A robot carriage hangs on its guide blocks by a shelf on each side, and this is the one on the side without a drive. x counts from the track's middle, y from the shelf's. Three blocks, 120 mm wide, stand at x = 250 and y = -370, 0 and 370, with M12 threads on 100 x 80 mm in their tops. The carriage's side plate, 1,340 mm long, has its inner face at x = 400 and is welded on. One block can load the shelf with 29 kN. The shelf's outer end, 615 mm from its middle, carries a welded stop plate, 90 mm wide from x = 187, whose buffer meets the track's end with up to 31 kN along y, 50 mm above the blocks' tops. Oil enters the blocks from above at x = 250 and y = -295, -75 and 295, through M6 fittings. A cover skirt passes 53 mm above the blocks' tops, and fixed posts begin inward of x = 165. 200 a year, in dust and oil.

The shelf is a cantilever from the side plate to the blocks: 29 kN x 150 mm = 4.35 kN m. Over one block pitch of 370 mm, 30 mm plate sees 78 MPa at the weld and gives about 0.2 mm. Stiffness sets the thickness, and it still leaves 26 mm under the skirt.

The length carries the stop plate out to the track's end. The buffer's 31 kN acts 36.5 mm above the middle of the plate, which is 27 mm thick there: 1.13 kN m. Over the stop plate's 90 mm alone that is 103 MPa, and the push itself adds 13 MPa, about a third of the steel's yield strength together.

The blank, 213 x 1,230 mm of S355, is plasma-cut and welded to the side plate. Only then is it drilled and milled, because welding would distort a finished seat. The seat is 3 mm deep and ends at x = 310, so its edge is a shoulder that lines up all three blocks.

Twelve holes for M12 are counterbored 15 mm, which sinks the heads below the surface. Three M6 threads sit over the blocks' oil ports. Four 6.6 mm holes near the side plate drain stray oil, and also hold the shelf on the mill's table.

CAD program (CadQuery, mm):

```python
"""Guide shelf. x counts from the middle of the track; the blocks lie against the shoulder of their milled seat."""

import cadquery as cq

CLEAR = {3: 3.4, 4: 4.5, 5: 5.5, 6: 6.6, 8: 9, 10: 11, 12: 13.5, 16: 17.5, 20: 22}  # ISO 273, medium
TUBE_X = 210
TUBE_W = 80
BEAM_OUT = TUBE_X + TUBE_W / 2
RAIL_X = BEAM_OUT
BLOCK_W = 120
BLOCK_GRID = (100, 80)
BLOCK_PORT = 75
DECK_W = 880
DECK_CORNER = 8
SIDE_T = 40
SIDE_IN = DECK_W / 2 - SIDE_T
SHELF_IN, SHELF_L, SHELF_T, SHELF_SINK, SHOULDER = 187, 1230, 30, (20, 15), 3
SHELF_DRAINS = [(380, y) for y in (-480, -50, 200, 480)]  # they let oil off, and hold the shelf on the mill's table
BLOCK_YS = (-370, 0, 370)
BLOCK_SCREWS = [(RAIL_X + i * BLOCK_GRID[0] / 2, y + k * BLOCK_GRID[1] / 2) for y in BLOCK_YS for i in (-1, 1) for k in (-1, 1)]
OIL_PORT_YS = (BLOCK_YS[0] + BLOCK_PORT, -BLOCK_PORT, BLOCK_YS[2] - BLOCK_PORT)
SHELF_TAPS = {6: [(RAIL_X, y) for y in OIL_PORT_YS]}

seat = cq.Workplane("XY", origin=(SHELF_IN, 0, 0)).box(
    RAIL_X + BLOCK_W / 2 - SHELF_IN, SHELF_L, SHOULDER, centered=(False, True, False)
)

result = (
    cq.Workplane("XY", origin=(SHELF_IN, 0, 0))
    .box(SIDE_IN - SHELF_IN, SHELF_L, SHELF_T, centered=(False, True, False))
    .edges("|Z")
    .edges(">X")
    .chamfer(DECK_CORNER)
    .cut(seat)
    .copyWorkplane(cq.Workplane("XY", origin=(0, 0, SHELF_T)))
    .pushPoints(BLOCK_SCREWS)
    .cboreHole(CLEAR[12], SHELF_SINK[0], SHELF_SINK[1])
    .pushPoints(SHELF_TAPS[6])
    .hole(6)
    .pushPoints(SHELF_DRAINS)
    .hole(CLEAR[6])
)
```
